Job: link a shoulder harness to the back of an arm brace, so that the link can flex as the wearer moves. Datum is the centre of a brass binding post. Its 5 mm barrel stands 2 mm out of a 17 mm round boss, and a screw with an 8.8 mm head closes it from outside.

At the other end comes a 25 mm wide, 2 mm thick webbing, which is looped back on itself and stitched. When the brace is laid on its side the link hangs folded toward the boss's side by 102°, round a 9 mm radius. The fold starts 39.5 mm from the post on a line skewed 35°, and the webbing must hang clear beyond it.

Worst pull is the whole brace on this one link, 15 N. It rubs on clothing. We need 3,000 a year.

The link has to bend freely yet keep a hole and a slot in shape, which suits 3 mm leather, die-cut in one stroke. Being 1 mm thicker than the barrel's 2 mm stand-out, it is clamped by the screw.

The post hole is 5.1 mm, in a rounded nose that reaches 9 mm past its centre. From there the tab widens to 35 mm, so that a 26 × 3.5 mm slot for the webbing leaves 4.5 mm of leather at each end and a 4.5 mm bar beyond it. The two strips beside the slot have 27 mm² between them, so 15 N is about 0.6 MPa.

The tab is about 89 mm long. That leaves 18 mm after the fold, enough for the slot and its bar to lie flat. The corners are rounded.

The model, in build123d:

```python
"""Rear tab."""

import math
from build123d import *

FAR = 400  # beyond every piece
POST_HOLE = 5.1


def k_factor(radius, t):
    return 0.38 if radius <= t else 0.43 if radius <= 3 * t else 0.5


def allowance(angle, radius, t):
    return math.radians(abs(angle)) * (radius + t * k_factor(radius, t))


def bends_along(path, t, heading=0):
    """A strip's bends as (where each starts, its heading, angle, radius), and the strip's length up to the end of the last."""
    bends, x = [], 0
    for run, angle, radius, skew in ((*step, 0)[:4] for step in path):
        x += run
        bends.append(((x * math.cos(math.radians(heading)), 0), heading + skew, angle, radius))
        x += allowance(angle, radius, t) / math.cos(math.radians(skew))
    return bends, x


def swung(angle, radius, t, share=1.0):
    hinge = t + radius if angle > 0 else -radius
    return Pos(0, 0, hinge) * Rot(0, -angle * share, 0) * Pos(-allowance(angle, radius, t) * share, 0, -hinge)


def formed(blank, t, *chains):
    """The blank, t thick, bent along each chain of bends."""
    half_plane = Pos(3 * FAR, 0) * Face.make_rect(6 * FAR, 6 * FAR)
    base, solids = blank.face(), []
    for chain in chains:
        place, rest = Location(), base
        for k, (at, heading, angle, radius) in enumerate(chain):
            line, length = Pos(*at) * Rot(0, 0, heading), allowance(angle, radius, t)
            here = line.inverse() * rest
            beyond = min((here & half_plane).faces(), key=lambda f: f.distance_to((0, 0, 0)))
            stays = line * (here - beyond).face()
            if k:
                solids.append(place * Solid.extrude(stays, (0, 0, t)))
            else:
                base = stays
            steps = max(6, round(abs(angle) / 4))
            sections, spans = [], []
            for i in range(steps + 1):
                x = length * i / steps
                probe = min(max(x, 1e-6), length - 1e-6)
                across = Compound((beyond & Edge.make_line((probe, -FAR), (probe, FAR))).edges()).bounding_box()
                y0, y1 = across.min.Y, across.max.Y
                spans.append((round(y0, 3), round(y1, 3)))
                sections.append(swung(angle, radius, t, i / steps) * Wire.make_polygon([(x, y0, 0), (x, y1, 0), (x, y1, t), (x, y0, t)]))
            hinge = Axis((0, 0, t + radius), (0, -1, 0)) if angle > 0 else Axis((0, 0, -radius), (0, 1, 0))
            solids.append(place * line * (Solid.revolve(Face(sections[0]), abs(angle), hinge) if len(set(spans)) == 1 else Solid.make_loft(sections)))
            rest = line * (beyond & Pos(length, 0) * half_plane).face()
            place = place * line * swung(angle, radius, t) * line.inverse()
        solids.append(place * Solid.extrude(rest, (0, 0, t)))
    return Solid.extrude(base, (0, 0, t)).fuse(*solids, tol=1e-4)


def rounded(points, radius):
    """A polygon with round corners; radius is one for all, or one for each."""
    with BuildSketch() as outline:
        with BuildLine():
            FilletPolyline(*points, radius=radius, close=True)
        make_face()
    return outline.face() if outline.face().normal_at().Z > 0 else -outline.face()


TAB_T = 3
TAB_W = 35
TAB_NOSE = 9
TAB_BAR = 4.5
WEBBING_W = 25
REAR_TAB_PATH, REAR_TAB_LAST = [(39.5, -102, 9, 35)], 18


def tab_blank(path, last):
    half, length = TAB_W / 2, bends_along(path, TAB_T)[1] + last
    with BuildSketch() as blank:
        add(rounded([(-TAB_NOSE, -7), (13, -half), (length, -half), (length, half), (13, half), (-TAB_NOSE, 7)], [9, 30, 7, 7, 30, 9]))
        Circle(POST_HOLE / 2, mode=Mode.SUBTRACT)
        with Locations((length - TAB_BAR - 1.75, 0)):
            RectangleRounded(3.5, WEBBING_W + 1, 1, mode=Mode.SUBTRACT)
    return blank.sketch


path = REAR_TAB_PATH
last = REAR_TAB_LAST

with BuildPart() as piece:
    add(formed(tab_blank(path, last), TAB_T, bends_along(path, TAB_T)[0]))

result = piece.part
```
